To free a rotary table for spinning by hand, the operator turns an eccentric sleeve by 90 degrees. This part is what the hand grips, and it also carries the vernier ring. Distances are from the fixed plate that the sleeve comes out of.

- The sleeve is 34.98 mm across and ends at 10 mm. The part must turn with it and come off for service.
- The worm shaft's axis is 3 mm off the sleeve's. On it sit a thrust bearing, 28 mm across, from 10 to 19 mm, and a 25 mm nut behind that.
- The vernier ring has a 46 mm bore and lies from 13.2 to 21.2 mm. It must be concentric with the worm shaft and adjustable round it.
- A rotating dial starts at 21.4 mm.
- With the unit lying down, the machine table is 47 mm from the sleeve's axis.
- Oily hands and coolant are normal.
- 1,500 a year.

The collar joins two axes that lie 3 mm apart. Its bore fits the sleeve, and its spigot for the vernier ring is turned 3 mm off centre, in line with the worm shaft. The sleeve carries both, so the vernier stays concentric with the dial in mesh and out of it.

The grip is 54 mm across and 13 mm wide, and starts 0.2 mm from the fixed plate, so it turns without rubbing. It sits on the last 9.8 mm of the sleeve. The 35 mm bore runs on through the spigot and surrounds the thrust bearing, which clears it by 17.5 − (14 + 3) = 0.5 mm.

Oily fingers can slip on a smooth grip, so a straight knurl of 1 mm pitch, 0.4 mm deep, runs across its whole 13 mm width.

The spigot is 45.96 mm across and 8 mm long, and its wall is 2.5 mm at the thinnest. One radial hole in the middle of the grip takes an M5 set screw, which lands on the sleeve and lets the collar come off again.

It is turned from free-cutting steel in two settings, one for each axis, knurled and blackened.

CAD program (CadQuery, mm):

```python
"""Engagement collar. z runs outward along the sleeve's axis from the grip's back, 0.2 mm off the fixed plate."""

import cadquery as cq

RUN = 0.04
EDGE = 0.5
ECCENTRIC = 3
SLEEVE_D = 35
LIMIT_D = 54
COLLAR_L, COLLAR_SPIGOT_D, SET_SCREW = 13, 46, 5
VERNIER_L = 8
KNURL_TEETH, KNURL_DEEP = 170, 0.4  # 1 mm pitch

collar = (
    cq.Workplane("XY")
    .circle(LIMIT_D / 2)
    .extrude(COLLAR_L)
    .faces("<Z")
    .edges()
    .chamfer(EDGE)
    .faces(">Z")
    .workplane(origin=(0, 0, 0))
    .moveTo(ECCENTRIC, 0)
    .circle((COLLAR_SPIGOT_D - RUN) / 2)
    .extrude(VERNIER_L)
    .faces("<Z")
    .workplane(origin=(0, 0, 0))
    .hole(SLEEVE_D)
)

set_screw = (
    cq.Workplane("YZ", origin=(0, 0, COLLAR_L / 2))
    .circle(SET_SCREW / 2)
    .extrude(-LIMIT_D)
)

# straight 90-degree grooves, so that oily fingers can turn the grip
knurl = (
    cq.Workplane("XY")
    .polarArray(LIMIT_D / 2, 0, 360, KNURL_TEETH)
    .polygon(4, 2 * KNURL_DEEP)
    .extrude(COLLAR_L)
)

result = collar.cut(set_screw).cut(knurl)
```
